In a two-finger gripper, a micro servo turns this geared lever, which carries one finger and drives the other finger's gear. Taking the servo axis on the lever's underside as datum, the servo's round horn, 18 mm in diameter, rises to z 1.5, with screw holes 7 mm either side of the axis and an M2 centre screw with a 4 mm head, driven from above. The mating gear lies in the same plane, z 0 to 5, with its axis 28.8 away, module 1.2, pitch radius 14.4 and 20° pressure angle; the finger is clamped on the face at z 5 by an M3 screw, 36 mm from the axis. The lever swings 60°, so that the mesh travels from 122° to 182° round from the finger, and stall torque is 0.22 N m, half of it passed on. Clean indoor use, 100 a year.

Horn seat, gear and lever in one piece leave no joint to slip. It is PLA, printed solid with its top face on the bed, so the horn's pocket opens upward. The first layer is drawn in a little, because a flared edge would jam the teeth.

Half the stall torque at the pitch line is 0.11 / 0.0144 = 7.6 N. On the tip of one tooth, 2.7 mm high, 2.05 thick at the root and 5 wide, that is about 6 MPa, well within PLA. Thirteen teeth cover the half turn away from the finger, more than the mesh uses. The teeth are thinned for 0.25 mm of backlash in the pair, to allow for printing.

The pocket is 1.5 mm deep with 0.2 mm of play round the horn. Two countersunk screws hold the horn, and a 5 mm hole reaches its centre screw.

The lever narrows to 7.6 mm, then ends in a knuckle of 5.7 mm radius, which leaves 4 mm of plastic round the finger's screw.

The part in build123d (millimetres):

```python
"""Driving sector."""

from math import acos, cos, degrees, radians, sin, tan
from build123d import *

FIT = 0.2                        # play a side round the servo's horn
M3_CLEAR = 3.4
MICRO_HORN_D = 18
MICRO_HORN_TOP = 12.5
MICRO_SCREW_R = 7
PALM_UNDER = -6.5
MODULE, TEETH, PRESSURE_ANGLE, BACKLASH = 1.2, 24, 20, 0.25
SECTOR_UNDER, SECTOR_T = 4.5, 5
LEVER_L, KNUCKLE_R = 36, 5.7
LEVER_EDGE = [(1.5, 12.8), (6, 9.3), (13, 6.6), (32, 3.8)]
LOW = (Align.CENTER, Align.CENTER, Align.MIN)


def polar(r, angle):
    return r * cos(radians(angle)), r * sin(radians(angle))


def row(count, pitch):
    return [(k - (count - 1) / 2) * pitch for k in range(count)]


def sector_outline(teeth):
    """A lever along +x, with involute teeth round the half that faces away from it."""
    pitch_r = MODULE * TEETH / 2
    base_r, root_r, tip_r = pitch_r * cos(radians(PRESSURE_ANGLE)), pitch_r - 1.25 * MODULE, pitch_r + MODULE

    def involute(r):
        return degrees(tan(acos(base_r / r)) - acos(base_r / r))

    def half(r):
        return 90 / TEETH - degrees(BACKLASH / 4 / pitch_r) + involute(pitch_r) - involute(r)

    with BuildSketch() as tooth:
        with BuildLine():
            left = [polar(r, half(r)) for r in (base_r, pitch_r, tip_r)]
            right = [(x, -y) for x, y in left]
            ThreePointArc(*left)
            ThreePointArc(*right)
            Line(left[-1], right[-1])
            Polyline(left[0], (root_r - 1, left[0][1]), (root_r - 1, right[0][1]), right[0])
        make_face()
    with BuildSketch() as outline:
        with BuildLine():
            other = [(x, -y) for x, y in LEVER_EDGE]
            ThreePointArc(LEVER_EDGE[0], (-root_r, 0), other[0])
            ThreePointArc(*LEVER_EDGE[:3])
            ThreePointArc(*other[:3])
            Polyline(*LEVER_EDGE[2:], *other[:1:-1])
        make_face()
        with Locations((LEVER_L, 0)):
            Circle(KNUCKLE_R)
            Circle(M3_CLEAR / 2, mode=Mode.SUBTRACT)
        with Locations(*[Rot(0, 0, 180 + a) for a in row(teeth, 360 / TEETH)]):
            add(tooth.sketch)
    return outline.sketch


with BuildPart() as sector:
    extrude(sector_outline(TEETH // 2 + 1), amount=SECTOR_T, dir=(0, 0, 1))
    Cylinder(MICRO_HORN_D / 2 + FIT, PALM_UNDER + MICRO_HORN_TOP - SECTOR_UNDER, align=LOW, mode=Mode.SUBTRACT)
    Hole(2.5)
    with Locations(*[(0, y, SECTOR_T) for y in row(2, 2 * MICRO_SCREW_R)]):
        CounterSinkHole(1.4, 2.55, counter_sink_angle=90)

result = sector.part
```
